A sintered alumina cone burr has to sit centred on a steel shaft and be turned by it. The ceramic's sizes scatter, and it cracks if steel wedges it or if its bore is stretched. We want a piece between the two.

From the shaft's lower end, upward:
- Shaft: a hexagon 10 mm across flats, 5 high, corners rounded to 0.5 and bevelled at the top, then a round seat of 6.2 mm up to 12.
- Cone: a hexagon socket 12.7 mm across flats, 6.5 deep, corners rounded to 0.5; then a bore of 8.9 mm up to 12, where it narrows to 6.4.

It passes 2 Nm of torque, and 150 N of push from the beans down on the cone. Both joints are pressed together by hand at a bench press, with no glue. Coffee oil reaches it. Quantity: 50,000 a year.

The ceramic needs a soft seat, so this is moulded in acetal, which is tough and resists coffee oil. Torque and centring are kept apart.

*Torque:* a 12.6 mm hexagon, 6.5 high, sits in the cone's socket with 0.1 mm of play. Inside it, a 10.05 mm socket takes the shaft's hexagon, so the steel hexagon never touches the ceramic. The step above the hexagon carries the 150 N.

*Centring:* a full sleeve pressed into the bore could burst it. The neck is therefore only 8.6 mm, clear of the bore, and six small ribs reach 9 mm across. The shaft's seat swells the neck by about 0.08 mm, so they crush by about 0.09 mm each and take up the scatter. Their tops taper to lead into the bore. On the shaft, the 6.1 mm hole grips the 6.2 mm seat.

The walls are about 1.3 mm round both hexagon and neck, so they cool evenly and stay round.

CAD program (CadQuery, mm):

```python
"""Cone insert. It centres the cone on the shaft's seat, and keeps the steel hexagon off the ceramic."""

import math

import cadquery as cq

INSERT_AF, INSERT_HEX_H, INSERT_D, INSERT_H = 12.6, 6.5, 9, 12
INSERT_NECK, INSERT_RIBS, INSERT_RIB_R, INSERT_LEAD = 8.6, 6, 0.5, 1  # only the crush ribs touch the cone's bore, which a full sleeve would burst
TIGHT = 0.1  # on the diameter, where plastic grips the shaft or a burr
SEAT_D = 6.2
HEX_AF = 10
HEX_H = 5


def hex_boss(across, hex_h, d):
    """A hexagon under a round seat, as high as the cone insert."""
    corner_r = across / 2 / math.cos(math.radians(30))
    corners = [
        (corner_r * math.cos(math.radians(a)), corner_r * math.sin(math.radians(a)))
        for a in range(0, 360, 60)
    ]
    hexagon = (
        cq.Workplane("XY")
        .polyline(corners)
        .close()
        .extrude(hex_h)
        .edges("|Z")
        .fillet(0.5)
    )
    return hexagon.union(cq.Workplane("XY").circle(d / 2).extrude(INSERT_H))


rib = (
    cq.Workplane("XZ")
    .polyline([
        (0, HEX_H),
        (INSERT_RIB_R, HEX_H),
        (INSERT_RIB_R, INSERT_H - INSERT_LEAD),
        (0.2, INSERT_H - 0.3),
        (0, INSERT_H - 0.3),
    ])
    .close()
    .revolve(360, (0, 0, 0), (0, 1, 0))
)
ribs = (
    cq.Workplane("XY")
    .polarArray(INSERT_D / 2 - INSERT_RIB_R, 0, 360, INSERT_RIBS)
    .eachpoint(lambda loc: rib.val().moved(loc))
)

insert = (
    hex_boss(INSERT_AF, INSERT_HEX_H, INSERT_NECK)
    .faces(">Z")
    .edges()
    .chamfer(0.3)
    .union(ribs)
    .cut(hex_boss(HEX_AF + 0.05, HEX_H, SEAT_D - TIGHT))
)

result = insert
```
